Splash water and dust must not pass between a fan housing's flange and the cabinet wall that it is pushed against. This part closes that gap.

Requirements, from the cutout's centre:
- The wall's square opening is 125 or 126 mm wide. In the larger one the housing may sit 1 mm off centre.
- The flange is flat. A rim on it starts 66.6 mm from the centre, with 4.2 mm corner radii.
- The gap from flange to wall is 1.6 mm when pushed home, and up to 2.7 mm once the clips have settled.
- Four corner clips overhang the seat, out to 64.5 mm from the centre. Their lowest faces are 3.6 mm above the flange.
- Full compression may take no more than 80 N by hand; the clips carry the remaining force for years.
- IP54, -20 to +50 °C.
- 60,000 a year, delivered on the housing.

The gap varies by 1.1 mm and the push is limited, so the seal has to be tall and soft. Polyurethane foam giving 20 kPa at 40% squeeze suits both. Over the ring's 1,650 mm² that is 33 N. Pushed home, at 54%, the foam presses harder: the 80 N allow 48 kPa there, 2.4 times as much. Soft foam normally stays below that; the maker's curve must confirm it.

The bead is 3.5 mm high. It is squeezed 23% at the widest gap and 54% when pushed home; the first is the weak case for IP54 and needs a test. It is 3.2 mm wide on a 126.4 mm square, which leaves 0.2 mm to the rim. It lies outside the larger opening when centred; 1 mm off centre, 2.4 mm of its width still bears. The top edges are rounded, and the outer corners have a 4 mm radius to follow the rim.

A nozzle pours the liquid foam on to the housing's flange, where it rises and cures in the open. This gives a ring without a joint and leaves no limp part to place. A mould is ruled out: the overhanging clips' lowest faces are only 0.1 mm higher than the bead, which leaves no room for slides. Along the clips the nozzle pours just outside them, and the foam spreads in beneath.

The model, in CadQuery:

```python
"""Gasket. A round-topped bead, foamed on to the back of the flange."""

import cadquery as cq

FLANGE_Y = -1.6
GASKET_IN, GASKET_W, GASKET_R, GASKET_T = 126.4, 3.2, 4, 3.5  # soft polyurethane foam, 20 kPa at 40%


def rounded_block(size, radius):
    """A square block with rounded corners, from the flange into the cabinet."""
    return (
        cq.Workplane("ZX", origin=(0, FLANGE_Y, 0))
        .rect(size, size)
        .extrude(GASKET_T)
        .edges("|Y")
        .fillet(radius)
    )


gasket = (
    rounded_block(GASKET_IN + 2 * GASKET_W, GASKET_R)
    .cut(rounded_block(GASKET_IN, GASKET_R - GASKET_W))
    .faces(">Y")
    .edges()
    .fillet(GASKET_W / 2 - 0.1)
)

result = gasket
```
